This plate joins two crossed slides that lean the wire of an EDM machine. It hangs from the upper slide's blocks and carries the lower slide's housing. Origin: over the housing's middle, level with the blocks' faces; x is the upper slide's travel, in millimetres.

- Four blocks, 61 x 34, at x -34 and 76, y ±75. Each has M4 threads 7 deep on a 26 x 26 square.
- The ball nut's housing stands on top at x 91, y 0, foot 30 x 54, and pushes with up to 1690 N.
- The hung housing's flat roof lies at z -29 and spreads beyond x ±130 and y ±300. Loaded, it weighs about 75 kg, an estimate. Its rails must stay square to the upper ones.
- The arm above is 244 wide.
- A pointer's foot reaches from y -124 to -140 at x 6, z -8.
- Yearly need: 50.

Whatever error this plate has between its two faces, the lower slide inherits. It is therefore milled from cast iron bar and ground on both faces.

At 220 mm along x it covers the blocks, whose ends reach x 106.5. Its 29 mm thickness fills the space between blocks and roof. The roof lies against the underside, so the screws that pass up through the plate are sunk: the blocks' M4 x 25 by 9 mm, the nut housing's M5 x 20 by 18 mm.

The housing hangs on four M8 threads at x ±25, y ±105. On average each carries 75 x 9.81 / 4 = 184 N. Two 8 mm dowels between them, 210 mm apart, keep the slides square after the housing has been off.

The plate is 280 mm wide, more than the arm. Beyond y ±122 its top is 8 mm lower, and the near ledge seats the pointer.

CAD program (CadQuery, mm):

```python
"""U plate."""

import cadquery as cq

THIN = 1.21
LIGHT_WALL = 12
SNUG = 0.02
ARM_X = 339
ARM_W = 244
UV_X = -4
U_PLATE = (220, 280, 29)
PLATE_CORNER = 3
V_HOUSING_L = 644
U_PLATE_STEP = 8
UV_GAUGE = 150
UV_BLOCK_SPAN = 110
UV_NUT_AT = -252
SHORT_POINTER = (16, 22)
BLOCK_PATTERN = (26, 26)  # along, across
PITCH = {3: 0.5, 8: 1.25}
CLEARANCE = {4: 4.5, 5: 5.5}
COUNTERBORE = {4: 8, 5: 10}


def wide(size, middle=0):
    return middle - size / 2, middle + size / 2


def grid(xs, ys):
    """All points with these coordinates."""
    return [(x, y) for x in xs for y in ys]


U_GUIDE_X = ARM_X - V_HOUSING_L / 2 - UV_X
TAPER_HOUSING_X = ARM_X + UV_NUT_AT - UV_X
U_BLOCK_SCREWS = grid(
    [x for block in wide(UV_BLOCK_SPAN, U_GUIDE_X) for x in wide(BLOCK_PATTERN[0], block)],
    [y for rail in wide(UV_GAUGE) for y in wide(BLOCK_PATTERN[1], rail)],
)
TAPER_HOUSING_SCREWS = grid(wide(16, TAPER_HOUSING_X), wide(40))
V_HOUSING_SCREWS = grid(wide(50), wide(210))
V_HOUSING_DOWELS = grid([0], wide(210))
U_POINTER_SCREW = (6, -ARM_W / 2 - 2 + 6 - SHORT_POINTER[0])

underside = cq.Workplane(cq.Plane(origin=(0, 0, -U_PLATE[2]), xDir=(1, 0, 0), normal=(0, 0, -1)))
step = cq.Workplane("XY", origin=(0, 0, -U_PLATE_STEP))

# Plate, with a step along both ends
part = (
    cq.Workplane("XY")
    .box(*U_PLATE, centered=(True, True, False))
    .translate((0, 0, -U_PLATE[2]))
    .edges("|Z")
    .fillet(PLATE_CORNER)
    .copyWorkplane(cq.Workplane("XY"))
    .pushPoints(grid([0], wide((U_PLATE[1] + ARM_W) / 2)))
    .rect(U_PLATE[0], (U_PLATE[1] - ARM_W) / 2)
    .cutBlind(-U_PLATE_STEP)
)

# Clearance holes and counterbores
part = (
    part.copyWorkplane(underside)
    .pushPoints(U_BLOCK_SCREWS)
    .cboreHole(CLEARANCE[4], COUNTERBORE[4], U_PLATE[2] - 20)
    .copyWorkplane(underside)
    .pushPoints(TAPER_HOUSING_SCREWS)
    .cboreHole(CLEARANCE[5], COUNTERBORE[5], U_PLATE[2] - 11)
)

# Threads and dowels' seats, with room for the lead of tap or reamer
part = (
    part.copyWorkplane(underside)
    .pushPoints(V_HOUSING_SCREWS)
    .hole(8)
    .copyWorkplane(step)
    .pushPoints([U_POINTER_SCREW])
    .hole(3, 6 - THIN + 3.5 * PITCH[3])
    .copyWorkplane(underside)
    .pushPoints(V_HOUSING_DOWELS)
    .hole(8 - SNUG, 24 - LIGHT_WALL + 3.5 * PITCH[8])
)

result = part
```
